Three of these close the drawers of a tool chest and give the fingers something to pull, which makes 60,000 a year. Each is fixed to a sheet-steel pan 456 mm wide and 45 mm high that runs between walls 482.4 mm apart, with a slide in the gap on either side that should be hidden; measured from the underside of the pan's floor, the next drawer's front begins 54.5 mm up. A 1 mm aluminium grip strip will be slid onto the pull from one end and crimped along the full width, hands are often oily, and a thief may tug a locked drawer with 200 N.

The strip slides on from the end, so the pull must have the same section all along. That suits roll forming: 0.5 mm DC01 from coil, cut to 478 mm, then welded to the pan and powder coated. The width leaves 2.2 mm to each wall and covers most of the slides.

The top edge bends forward through 130 degrees into a sloping lip 10.5 mm long. It ends in a curl that turns the raw edge up under the lip and gives the strip a bead to grip. The lip stands 16 mm out from the face, with about 10 mm behind the covered curl for the fingertips.

With the strip on, the top is 51.5 mm up, 3 mm below the next front. At the bottom the sheet flares forward by 15 degrees, then turns back 10 mm under the pan's floor as a weld flange.

The part in CadQuery (millimetres):

```python
"""Drawer front.

z = 0 is the underside of the weld flange, 0.5 mm below the underside of the pan's floor.
The face lies at y = 0 and looks toward -Y.
"""

from math import cos, radians, sin
import cadquery as cq

TD = 0.5  # sheet of the drawers
FRONT_W, FRONT_H = 478, 51
KICK, KICK_ANGLE = 4.5, 15  # the front flares at its foot
LIP_R, LIP_ANGLE, LIP_L, CURL_R, CURL_ANGLE = 4, 130, 10.5, 2, 230


def flange(at, width, angle, length=0, t=TD, r=TD):
    """Folds a flange from an edge (a positive angle toward its y) and gives it with its free edge.

    The edge is a plane across the sheet: x points out of the sheet, y through it.
    """
    centre = t + r if angle > 0 else -r

    def turned(x, y, a):
        a = radians(a)
        return (
            x * cos(a) - (y - centre) * sin(a),
            centre + x * sin(a) + (y - centre) * cos(a),
        )

    outline = cq.Workplane(at).moveTo(0, 0).threePointArc(turned(0, 0, angle / 2), turned(0, 0, angle))
    if length:
        outline = outline.lineTo(*turned(length, 0, angle))
    outline = outline.lineTo(*turned(length, t, angle))
    if length:
        outline = outline.lineTo(*turned(0, t, angle))
    fold = (
        outline.threePointArc(turned(0, t, angle / 2), (0, t))
        .close()
        .extrude(width / 2, both=True)
    )

    end = at.toWorldCoords(turned(length, 0, angle))
    out = at.toWorldCoords(turned(length + 1, 0, angle)) - end
    return fold, cq.Plane(origin=end, xDir=out, normal=at.zDir)


kick = radians(KICK_ANGLE)
low, high = 3 * TD * sin(kick) + KICK * cos(kick) + 2 * TD, FRONT_H - LIP_R - TD
front = (
    cq.Workplane("XY", origin=(0, 0, low))
    .box(FRONT_W, TD, high - low, centered=(True, False, False))
)

bottom = cq.Plane(origin=(0, 0, low), xDir=(0, 0, -1), normal=(1, 0, 0))
foot, foot_edge = flange(bottom, FRONT_W, -KICK_ANGLE, KICK)
base, _ = flange(foot_edge, FRONT_W, 90 + KICK_ANGLE, 10)

top = cq.Plane(origin=(0, 0, high), xDir=(0, 0, 1), normal=(-1, 0, 0))
lip, lip_edge = flange(top, FRONT_W, -LIP_ANGLE, LIP_L, r=LIP_R)
curl, _ = flange(lip_edge, FRONT_W, -CURL_ANGLE, r=CURL_R)

result = front.union(foot).union(base).union(lip).union(curl)
```
